Forty brackets a year, two per turbine, are to hold the limit switches that stop a valve motor, and to let each switching point be set along the valve's travel by 3 mm either way. From the middle of the switch's foot, the switch is 30 mm wide, 50 mm high and 16 mm thick, with M4 × 20 screws through it 10 mm to each side at a height of 30 mm; the mounting plate behind has M5 threads 10 mm to each side at 58 mm and ends at 66 mm, and a junction box stands 25 mm to one side. The air is damp and the only load is the light push of the switch's roller.

Setting the switch means sliding it sideways, so the adjustment goes into the bracket: two slots, 5.5 mm wide with 6 mm between end centres, give 3 mm each way on the M5 screws.

The bracket is a flat piece of 5 mm mild steel S235, laser cut, tapped and blackened. It has no bend, so the switch stays parallel to the plate.

Its width is 42 mm. Pushed fully to one side, it moves 3.25 mm, as the M5 screws have 0.25 mm of play at the slots' ends; its edge is then 24.25 mm from the nominal centre and still misses the junction box by 0.75 mm. It is 66 mm high, level with the plate's top edge. The slots lie above the switch, so the M5 screws can be loosened with the switch in place.

The switch's M4 screws go into threads in the bracket. After 16 mm of switch, 4 mm of screw is left, which the 5 mm sheet takes without its end touching the plate.

CAD program (CadQuery, mm):

```python
"""Switch carrier. Its slots set where the switch stops the motor."""

import cadquery as cq

EDGE_R = 5
SWITCH_SCREWS = [(-10, 30), (10, 30)]
CARRIER_W, CARRIER_H, CARRIER_T, CARRIER_SET, CARRIER_SCREWS = 42, 66, 5, 3, [(-10, 58), (10, 58)]
METRIC = {4: (0.7, 4.5, 7, 2.8, 3.2, 7), 5: (0.8, 5.5, 8, 3.5, 4.7, 8.5), 6: (1, 6.6, 10, 4, 5.2, 10), 8: (1.25, 9, 13, 5.3, 6.8, 13), 10: (1.5, 11, 16, 6.4, 8.4, 16),
          12: (1.75, 13.5, 18, 7.5, 10.8, 18), 16: (2, 17.5, 24, 10, 14.8, 24), 20: (2.5, 22, 30, 12.5, 18, 30), 24: (3, 26, 36, 15, 21.5, 36)}

carrier = (
    cq.Workplane("XY")
    .box(CARRIER_W, CARRIER_H, CARRIER_T, centered=(True, False, False))
    .edges("|Z")
    .fillet(EDGE_R)
    .faces(">Z")
    .workplane(origin=(0, 0, CARRIER_T))
    .pushPoints(CARRIER_SCREWS)
    .slot2D(2 * CARRIER_SET + METRIC[5][1], METRIC[5][1])
    .cutThruAll()
    .pushPoints(SWITCH_SCREWS)
    .hole(4)
)

result = carrier
```
